- Holds a washable panel filter behind the air-return opening of an air shower, and makes all the air pass through it.
- Filter: 690 x 450 x 50, rim 15 wide, open face 660 x 420. It goes back damp after washing.
- Datum: middle of the wall opening, on the wall's front face. The opening is 694 wide and 454 high, in 1.2 sheet.
- A grille on the front face shuts the filter in.
- The pocket's rim is welded to the back of the wall, and is coated together with it.
- Behind the filter lies a sponge gasket, 12 wide, squeezed from 5 to 3. It pushes back with about 8 kPa.
- The filter must tip out forwards by hand.
- The blower's casing begins 84 behind the datum.
- 240 a year, no press tools.

The filter needs four guiding sides and a ledge to seal on. One folded pan does both, so I laser cut and fold it from 1.2 mm DC01 and powder-coat it against the damp filter.

Inside it matches the wall opening, 694 x 454. The height matters for removal: the filter's diagonal is √(450² + 50²) = 452.8, so it just tips out. The ledge lies 53 behind the wall's face, which is the filter plus the squeezed gasket. The pan's back ends at 54.2, well clear of the blower.

The ledge is 17 wide round a 660 x 420 opening, so it carries the whole gasket. The filter stands on the pan's floor, 2 mm below the middle, and the ledge hides only that much of its open face. The gasket's push is about 26,500 mm² x 0.008 = 212 N, spread all round, and bends the ledge by under 5 MPa.

The four corner reliefs of the folds would let air past the filter, and have to be filled with sealant.

CAD program (CadQuery, mm):

```python
"""Prefilter tray. Pocket for a 690 x 450 x 50 panel filter

The origin is in the middle of the pan's back, 54.2 behind the wall's front face; y is up and z points forwards.
"""

import cadquery as cq

SKIN = 1.2
PANEL_R = 5  # corners of the air opening
FILTER_PLAY = 2
PREFILTER_W = 690
PREFILTER_H = 450
PREFILTER_T = 50
PREFILTER_RIM = 15
PREFILTER_FACE = (PREFILTER_W - 2 * PREFILTER_RIM, PREFILTER_H - 2 * PREFILTER_RIM)
RETURN_W = PREFILTER_W + 2 * FILTER_PLAY
RETURN_H = PREFILTER_H + 4
GASKET_GAP = 3


def cut_out(width, height, depth=10, corner=0):
    """A cutter for a rectangular opening."""
    opening = cq.Workplane("XY").box(width, height, 2 * depth)
    return opening.edges("|Z").fillet(corner) if corner else opening


def channel(span, run, depth, gauge):
    """A folded channel along y, open upwards, by its outside sizes; inside radii of one gauge."""
    centered = (True, True, False)
    outside = (
        cq.Workplane("XY")
        .box(span, run, depth, centered=centered)
        .faces("<Z")
        .edges("|Y")
        .fillet(2 * gauge)
    )
    inside = (
        cq.Workplane("XY", origin=(0, 0, gauge))
        .box(span - 2 * gauge, run + 2, depth, centered=centered)
        .faces("<Z")
        .edges("|Y")
        .fillet(gauge)
    )
    return outside.cut(inside)


def pan(length, width, depth, gauge):
    """A tray with four flanges, by its outside sizes; the corners are open."""
    sides = channel(length, width - 4 * gauge, depth, gauge)
    ends = channel(width, length - 4 * gauge, depth, gauge).rotate((0, 0, 0), (0, 0, 1), 90)
    return sides.union(ends)


tray = pan(RETURN_W + 2 * SKIN, RETURN_H + 2 * SKIN, PREFILTER_T + GASKET_GAP, SKIN)
tray = tray.cut(cut_out(*PREFILTER_FACE, corner=PANEL_R))

result = tray
```
